Under the cast base of a turning robot arm, a bundle of cables lies in a loose loop and slides to and fro as the arm turns. This part is the floor that the loop rests on. The base's round opening is 545 mm wide. A cable tunnel 248 mm wide crosses it along one diameter and runs on past the opening on both sides, so there is no metal to screw into there. The part is fitted and removed from below, through a 620 mm hole in the stand. It carries a few kilograms of cable, indoors, for years without attention. Yearly need: 200.

The cables rub on this surface at every turn, so it must be smooth and stay so. Bare stainless sheet has no paint to wear off, and a flat disc keeps every edge out of the loop's way.

At 604 mm it reaches almost 30 mm past the opening all round and still passes the 620 mm hole. The load is only a few kilograms, so 2 mm is enough.

Six M6 screws on a 580 mm circle hold it, with their holes about midway across the overlap. Their angles are uneven: 0, 50, 130, 180, 230 and 310°. The two 80° gaps straddle the tunnel, where a screw would find no metal.

Laser cutting makes outline and holes in one go. No bend or further machining is needed.

CAD program (CadQuery, mm):

```python
"""Base cover."""

import math
import cadquery as cq

CLEARANCE = {3: 3.4, 4: 4.5, 5: 5.5, 6: 6.6, 8: 9, 10: 11, 12: 13.5, 16: 17.5, 20: 22}
COVER_D, COVER_T, COVER_PCD, COVER_ANGLES = 604, 2, 580, (0, 50, 130, 180, 230, 310)  # smooth floor under the harness's loop


def circle_of(pcd, angles, start=0):
    """Points on a pitch circle: so many evenly spaced, or at the given angles, from a start."""
    angles = [360 * k / angles for k in range(angles)] if isinstance(angles, int) else angles
    return [(pcd / 2 * math.cos(math.radians(start + a)), pcd / 2 * math.sin(math.radians(start + a))) for a in angles]


COVER_SCREWS = circle_of(COVER_PCD, COVER_ANGLES)

result = (
    cq.Workplane("XY")
    .circle(COVER_D / 2)
    .pushPoints(COVER_SCREWS)
    .circle(CLEARANCE[6] / 2)
    .extrude(COVER_T)
)
```
